A round patch aerial, 15 mm in diameter and 2 mm thick, has to sit level on top of a small drone, under a cap that radio passes through. Please design the cap.

Take the cap's vertical axis as the centre and the floor under the drone as z 0. The drone's roof has a 24 mm hole on that axis and is 1.5 mm thick. The roof slopes: its outside is at z 115.5 at 18 mm toward the nose, and at z 108.3 at 18 mm toward the tail. Sideways it is nearly level. Leads under the hole reach up to z 104, and the aerial's own lead comes up through the hole. Stay below z 126, where the rotor guards end.

There is no load beyond handling. Roof drips must not get in. We build 100 a year.

Metal would screen the aerial, so the cap is nylon. At 100 a year I sinter it in PA12, crown down, and paint it.

The top is at z 120.5 and 1.5 mm thick. Inside it is flat over 16 mm, which seats the 15 mm aerial level against the roof of the cap, as high as it can go.

The foot is cut to the curve of the drone's roof, so the joint closes all round in spite of the 7 mm slope. A spigot of 23.6 mm drops into the 24 mm hole, with 0.2 mm a side for glue, which also keeps drips out. It ends at z 105.5, above the leads, and still reaches through the roof on the low side. A 0.4 mm chamfer leads it in. Its 21 mm bore leaves room for the aerial's lead.

CAD program (CadQuery, mm):

```python
"""Dome."""

from math import exp
import cadquery as cq

WALL = 1.5
PLAY = 0.2
LEAD_IN = 0.4
ARM_TOP = 102.5
HUMP_H, HUMP_Y, HUMP_HALF, HUMP_TAIL, HUMP_NOSE = 13.5, 25, 42, 69, 47
FLUTE_AT, FLUTE_W, FLUTE_L, FLUTE_DEPTH = (36, -58), 11, 15, 3     # valleys between the tail and its arms
DOME_Y, DOME_TOP, DOME_FLAT_R, DOME_FOOT_R, DOME_FOOT_Z, DOME_HOLE = -23, 120.5, 9, 21.5, 105.5, 24


def crown_height(x, y):
    """The top of the shell: level on the arms, a broad hump over the electronics."""
    length = HUMP_NOSE if y > HUMP_Y else HUMP_TAIL
    flute = FLUTE_DEPTH * exp(-((abs(x) - FLUTE_AT[0]) / FLUTE_W) ** 2 - ((y - FLUTE_AT[1]) / FLUTE_L) ** 2)
    return ARM_TOP + HUMP_H * exp(-abs(x / HUMP_HALF) ** 5 - ((y - HUMP_Y) / length) ** 4) - flute


def sky():
    """All that lies above the crown."""
    grid = range(-102, 103, 6)
    points = [[cq.Vector(x, y, crown_height(x, y)) for x in grid] for y in grid]
    crown = cq.Face.makeSplineApprox(points, tol=0.05, minDeg=3, maxDeg=3)
    return cq.Workplane(obj=cq.Solid.extrudeLinear(crown, cq.Vector(0, 0, 40)))


def make_dome():
    cap = (
        cq.Workplane("XZ")
        .moveTo(DOME_FOOT_R, DOME_FOOT_Z)
        .lineTo(0, DOME_FOOT_Z)
        .lineTo(0, DOME_TOP)
        .lineTo(DOME_FLAT_R - 3, DOME_TOP)
        .spline(
            [(DOME_FLAT_R + 2.5, DOME_TOP - 2.3), (DOME_FOOT_R, DOME_FOOT_Z)],
            tangents=[(1, 0), (1, -1.15)],
            includeCurrent=True,
        )
        .close()
        .revolve(360, (0, 0, 0), (0, 1, 0))
        .intersect(sky().translate((0, -DOME_Y, 0.05)))             # its foot follows the shell
    )
    spigot = (
        cq.Workplane("XY", origin=(0, 0, DOME_FOOT_Z))
        .circle(DOME_HOLE / 2 - PLAY)
        .extrude(DOME_TOP - DOME_FOOT_Z - 4)
        .faces("<Z")
        .edges()
        .chamfer(LEAD_IN)
    )
    hollow = (
        cq.Workplane("XZ")
        .polyline([
            (0, DOME_FOOT_Z),
            (DOME_HOLE / 2 - WALL, DOME_FOOT_Z),
            (DOME_HOLE / 2 - WALL, DOME_TOP - 4),
            (DOME_FLAT_R - 1, DOME_TOP - WALL),
            (0, DOME_TOP - WALL),
        ])
        .close()
        .revolve(360, (0, 0, 0), (0, 1, 0))
    )
    return cap.union(spigot).cut(hollow)


result = make_dome()
```
